- The pivot between a drone's airframe and the camera stage below, which also carries the landing legs.
- Datum: the upper face of the airframe's 2 mm mounting plate, z up.
- Below the plate lies a gear wheel, whose hub reaches down to z = −6.5. Plate and wheel have 23 mm bores. Four M3 screws on a 17 mm radius pass down through shaft and plate into the wheel.
- Two bearings, 20 mm bore and 7 mm wide: the upper one's top face at z = −7.9, the lower one's bottom face at −65. A loose sleeve fills the space between their inner rings.
- A ring nut M20 × 1, 3.5 mm high, closes the stack from below. Medium thread-locker keeps it from working loose.
- Loads: 70 N of pull in flight; 40 N m of bending when one leg lands first.
- No wires pass. 200 a year.

One turned piece locates everything. A flange, 42 mm across and 3 mm thick, lies on the plate. Below it a 22.9 mm pilot centres plate and wheel, and its end at z = −7.9 is the shoulder for the upper bearing. The nut pulls both inner rings and the sleeve against that shoulder.

Bending decides the section. With a 16 mm bore the 20 mm journal has a modulus of 464 mm³, so 40 N m gives 86 MPa. The bore removes 64% of the mass and only 41% of the strength. I use 7075-T6 because the wall under the thread is only about 1.4 mm.

Journal, shoulder and thread are turned in one chucking, so the bearings sit in line. The journal is 19.98 mm, a sliding fit, so the shaft draws out once the nut is off.

The model, in CadQuery:

```python
"""Pan shaft. Its flange lies on the gimbal plate; the lower end is threaded M20 x 1."""

import cadquery as cq

SIDES = (-1, 1)
BOOM_Z = 420
LEG_Z = 348
PLATE = 2
M3_CLEAR = 3.4
LEAD_IN = 0.3
PILOT_PLAY = 0.1
THREAD_LEAD = 0.8
CLAMP_H = 16
SLIP = 0.02
SKIN = CLAMP_H + PLATE  # from a tube's axis to the outer face of its plates
ISOLATOR_GAP = 18
GIMBAL_PLATE_Z = BOOM_Z - SKIN - ISOLATOR_GAP - PLATE
PAN_BEARING, PAN_SHOULDER, PAN_HOLLOW = (20, 32, 7), 23, 16  # bearing 6804
HOUSING_LIP = 1.5
REGISTER = 3
WAVE_HIGH = 1.6
PAN_FLANGE_D, PAN_FLANGE_T, PAN_BOLT_R, PAN_THREAD_L = 42, 3, 17, 6
UPPER_SEAT, LOWER_SEAT = SKIN + HOUSING_LIP + WAVE_HIGH, SKIN + REGISTER + 1  # from the leg tubes' axis to each bearing


def section(points):
    """The half section (r, z) of a round piece."""
    return cq.Workplane("XZ").polyline(points).close()


PAN_NUT_Z, PAN_SHOULDER_Z = (LEG_Z + s * (seat + PAN_BEARING[2]) - GIMBAL_PLATE_Z - PLATE for s, seat in zip(SIDES, (LOWER_SEAT, UPPER_SEAT)))

journal, pilot, end = (PAN_BEARING[0] - SLIP) / 2, (PAN_SHOULDER - PILOT_PLAY) / 2, PAN_NUT_Z - PAN_THREAD_L

result = (
    section([(0, end), (journal - THREAD_LEAD, end), (journal, end + THREAD_LEAD), (journal, PAN_SHOULDER_Z), (pilot, PAN_SHOULDER_Z), (pilot, 0), (PAN_FLANGE_D / 2, 0),
             (PAN_FLANGE_D / 2, PAN_FLANGE_T - LEAD_IN), (PAN_FLANGE_D / 2 - LEAD_IN, PAN_FLANGE_T), (0, PAN_FLANGE_T)])
    .revolve(360, (0, 0, 0), (0, 1, 0))
    .faces(">Z").workplane(origin=(0, 0, 0))
    .hole(PAN_HOLLOW)
    .faces(">Z").workplane(origin=(0, 0, 0))
    .polarArray(PAN_BOLT_R, 45, 360, 4)
    .hole(M3_CLEAR)
)
```
